A gas jet must point straight down the axis of a burner's air inlet, with the inlet's mouth left open to the air. The inlet is a round venturi of 44.45 mm outside diameter with a 34 mm throat; 8 mm of its outside is free behind the mouth. The jet sits in a bought brass holder with an M12 x 1 thread, a 14.3 mm hexagon shoulder and a lock nut. The shoulder must seat 24 mm out from the mouth. The holder is already on its rigid pipe when the burner slides in horizontally from the rear, square to the jet's axis, so this part has to receive it from the front. Air needs at least twice the throat's area. Production is 1,200 a year, eight to an oven.

Two arms and a bridge hold the jet and block little air. I fold a strip of 1.9 mm 304 into a U, 23 mm wide. Its inside width equals the venturi's 44.45 mm, so the arms centre themselves on it in height, and they overlap it by 8 mm for welding. Front to back the flat arms can slide on the round venturi, so a jig must hold the round end of the holder's slot on the venturi's axis while they are welded.

The bridge's outer face lies 24 mm from the mouth and takes the holder's shoulder; the lock nut goes behind. Between mouth and bridge, 22 mm of the circumference is open except at the arms: (140 - 2 x 23) x 22 = about 2,070 mm², against 908 mm² in the throat.

The hole for the holder is a 12.2 mm slot, open toward the front. As the burner slides in, the slot runs over the waiting thread and its round end stops on the axis. Behind it 6.9 mm of metal remains. Tumbling takes off the sharp edges, since a fitter reaches in here with a spanner.

CAD program (FreeCAD, mm):

```python
"""Stirrup. Holds the jet on the venturi's axis, and leaves the mouth open to the air.

The origin is on that axis, at the bridge's outer face; the mouth is at x = -24, and the front is toward -Y.
RIGHT_WALL and STIRRUP_X are places in the oven: of the wall beside the burner, and of the bridge's outer face.
"""

import FreeCAD as App
import Part
from FreeCAD import Vector

PLATE = 1.9
RIGHT_WALL = 795
MIXER_D = 44.45
STIRRUP_X = 830


def block(length, height, radius):
    """A block from the root towards +X, with its two far corners rounded."""
    box = Part.makeBox(length, 10 + 13, height, Vector(root, -10, -height / 2))
    corners = [
        e for e in box.Edges
        if abs(e.tangentAt(e.FirstParameter).y) > 0.9 and e.CenterOfMass.x > root + length / 2
    ]
    return box.makeFillet(radius, corners)


r, root = MIXER_D / 2 + PLATE, RIGHT_WALL + 3 - STIRRUP_X
slot_r = 12.2 / 2
slot_end = Part.Arc(Vector(0, 0, -slot_r), Vector(0, slot_r, 0), Vector(0, 0, slot_r)).toShape()
slot_sides = Part.makePolygon([
    Vector(0, 0, slot_r),
    Vector(0, -10, slot_r),
    Vector(0, -10, -slot_r),
    Vector(0, 0, -slot_r),
])
slot = Part.Face(Part.Wire([slot_end] + slot_sides.Edges)).extrude(Vector(-PLATE, 0, 0))

result = (
    block(-root, 2 * r, 2 * PLATE)
    .cut(block(-root - PLATE, MIXER_D, PLATE))
    .cut(slot)
)
Part.show(result)
```
